At the top of a two-pillar delivery robot, a bridge houses the screen's electronics and the stop button. You have its front shell. Coordinates: x across, front −y, z from the floor.

The rear shell meets yours at y 36. Pillar covers close the ends at x ±200. Below, the pillars' inner faces (x ±180) end at z 1,003, and food on the tray beneath needs the middle 320 between them open up to z 1,040.

A steel crossbar inside has its front face at y −62, with 4.5 holes at x ±152, z 1,126 and 1,146, reached from behind. A screen housing sits against your front at y −96. It is held from inside at (±100, 1,112) and (±104, 1,165), and its display needs a passage of 140 × 80 about z 1,137.

The stop button, for a 22.3 panel hole, goes on top at x 0, y 0. People hit it with the palm; two steel props reach up to z 1,197 beside it. Yearly need: 1,200.

The seam at y 36 sets the pull: the shell draws forwards along y, and its roof and underside taper 0.7° from the seam towards the face, and the last 42 mm of the underside curve up more steeply, to about z 1,085. PC-ABS gives a tough, glossy 3 mm wall. The stop button's hole lies across the pull, so a slide forms it.

The underside is an arch. It continues the pillars' inner faces round 55 mm corners and crosses at z 1,058, above the 1,040 that the food needs. Both ends stay open, because the pillar covers close them.

Four bosses run back from the front wall to the crossbar's face at y −62. They are about 31 mm long, so each has two side gussets. Screws enter them from behind, and none shows outside.

Behind the screen housing the wall has a 150 × 84 mm window and four 4.5 mm holes. The roof rests over the steel props, which take the blow of a palm on the button.

The part in CadQuery (millimetres):

```python
"""Bridge front."""

import math
import cadquery as cq

SIDES = (1, -1)
FRONT = (0, -1, 0)
CLEAR = {3: 3.4, 4: 4.5, 5: 5.5, 6: 6.6}  # ISO 273 clearance holes


def mirrored(points):
    return [(s * x, y) for s in SIDES for x, y in points]


WALL, SEAM, DRAFT = 3, 0.6, 0.7
RIB = 1.6
BOSS_D = 7.6
PILOT_D = 3.1
BASE_R = 243
WAIST_Z = 300
FLARE_R = 229.5
FLARE_Z = 600
TOP_R = 222
COVER_TOP_Z = 1170
EDGE_X, LINER_X, LINER_FLAT = 200, 180, 54
BRIDGE_Z = 1003
BRIDGE_TOP_Z, BRIDGE_Y, BRIDGE_SPLIT_Y, BRIDGE_EDGE_R, ARCH_R = 1201, 96, 36, 16, 55
SHOULDER_XS = (128, 187)
SCREEN_AT = (0, -122, 1137)
FASCIA_SCREWS = mirrored([(100, 1112), (104, 1165)])
FRONT_SCREWS = mirrored([(152, 1126), (152, 1146)])
STOP_HOLE_D = 22.3  # IEC 60947-5-1 panel hole
CROSSBAR_Y = 62


def peg(point, way, d, length, draft=DRAFT):
    """A drafted round pin, boss or hole: d across at point, growing along way."""
    end_r = d / 2 + length * math.tan(math.radians(draft))
    return cq.Workplane(obj=cq.Solid.makeCone(d / 2, end_r, length, cq.Vector(*point), cq.Vector(*way)))


def rib(point, length, height):
    """A drafted rib along x whose free edge lies at point, and whose root lies to the front."""
    spread = 2 * height * math.tan(math.radians(DRAFT))
    return (
        cq.Workplane("XZ", origin=point)
        .rect(length, RIB)
        .workplane(offset=height)
        .rect(length + spread, RIB + spread)
        .loft(ruled=True)
    )


def boss(point, length, d=BOSS_D, pilot=PILOT_D):
    """A screw boss with two gussets, cored all the way to the wall."""
    x, y, z = point
    return (
        peg(point, FRONT, d, length)
        .union(rib((x, y - 10, z), 3 * d, length - 10))
        .cut(peg(point, FRONT, pilot, length, -0.55))
    )


def across(y):
    """The x-z plane at y; its normal points to the front."""
    return cq.Workplane("XZ", origin=(0, y, 0))


LEAN = (FLARE_R - TOP_R) / (COVER_TOP_Z - FLARE_Z)


def hull_radius(z):
    flare = BASE_R - FLARE_R - LEAN * (FLARE_Z - WAIST_Z)
    return FLARE_R - LEAN * (z - FLARE_Z) + flare * (max(FLARE_Z - z, 0) / (FLARE_Z - WAIST_Z)) ** 2


def arch(inset):
    """The opening under the bridge: the section of the pillars' inner faces, carried round two corners and across."""
    run = math.sqrt((hull_radius(BRIDGE_Z) - WALL - SEAM) ** 2 - EDGE_X ** 2) - LINER_FLAT
    radius = (run ** 2 + (EDGE_X - LINER_X) ** 2) / (2 * (EDGE_X - LINER_X)) - inset
    corner_x, crown = LINER_X - ARCH_R, ARCH_R + inset
    draft = math.radians(DRAFT)
    back = BRIDGE_SPLIT_Y + 10  # clear of the seam
    knee = (-LINER_FLAT, crown + (LINER_FLAT + BRIDGE_SPLIT_Y) * math.tan(draft))

    def flare(turn):
        a = draft + math.radians(turn)
        return (
            knee[0] - radius * (math.sin(a) - math.sin(draft)),
            knee[1] + radius * (math.cos(draft) - math.cos(a)),
        )

    end, heading = flare(70), draft + math.radians(70)
    tip = (end[0] - 15 * math.cos(heading), end[1] + 15 * math.sin(heading))
    section = (
        cq.Workplane("YZ", origin=(corner_x, 0, BRIDGE_Z))
        .moveTo(back, 0)
        .lineTo(back, crown - 10 * math.tan(draft))
        .lineTo(*knee)
        .threePointArc(flare(35), end)
        .lineTo(*tip)
        .lineTo(tip[0], 0)
        .close()
    )
    tunnel = section.extrude(-2 * corner_x)
    corner = section.toPending().revolve(120, (0, 0, 0), (1, 0, 0))
    return tunnel.union(corner).union(corner.mirror("YZ"))


def bridge_body(inset):
    """The bridge in front of its seam, run on past both covers."""
    top, low = BRIDGE_TOP_Z - inset, COVER_TOP_Z + 1 - inset
    half = [
        (SHOULDER_XS[0] - inset / 4, top),
        (SHOULDER_XS[1] - inset / 4, low),
        (EDGE_X + 30, low),
        (EDGE_X + 30, BRIDGE_Z - 5),
    ]
    points = half[::-1] + [(-x, z) for x, z in half]
    outline = (
        cq.Sketch()
        .polygon(points + points[:1])
        .vertices(">Y")
        .fillet(60 - inset)
        .reset()
        .vertices(cq.selectors.BoxSelector((-EDGE_X, low - 1, -1), (EDGE_X, low + 1, 1)))
        .fillet(30 + inset)
        .reset()
    )
    above = cq.Workplane("XY", origin=(0, 0, BRIDGE_Z + 0.1)).box(
        4 * EDGE_X, 4 * BRIDGE_Y, 400, centered=(True, True, False)
    )
    return (
        across(BRIDGE_SPLIT_Y)
        .placeSketch(outline)
        .extrude(BRIDGE_SPLIT_Y + BRIDGE_Y - inset, taper=DRAFT)
        .faces("<Y")
        .edges()
        .filter(lambda e: e.Center().z > low - 5)
        .fillet(BRIDGE_EDGE_R - inset)
        .intersect(above)
        .cut(arch(inset))
    )


def bridge_shell():
    between = cq.Workplane("XY").box(
        2 * EDGE_X - SEAM, 4 * BRIDGE_Y, 2 * BRIDGE_TOP_Z, centered=(True, True, False)
    )
    return bridge_body(0).intersect(between).cut(bridge_body(WALL))


front = bridge_shell()
reach = BRIDGE_Y - CROSSBAR_Y - 1
for x, z in FRONT_SCREWS:
    front = front.union(boss((x, -CROSSBAR_Y, z), reach))

# behind the screen housing
window = (
    across(WALL - BRIDGE_Y)
    .center(0, SCREEN_AT[2])
    .rect(150, 84)
    .extrude(WALL)
    .edges("|Y")
    .fillet(10)
)
fascia_holes = across(WALL - BRIDGE_Y).pushPoints(FASCIA_SCREWS).circle(CLEAR[4] / 2).extrude(WALL)
stop_hole = cq.Workplane("XY", origin=(0, 0, BRIDGE_TOP_Z)).circle(STOP_HOLE_D / 2).extrude(-10)

result = front.cut(window).cut(fascia_holes).cut(stop_hole)
```
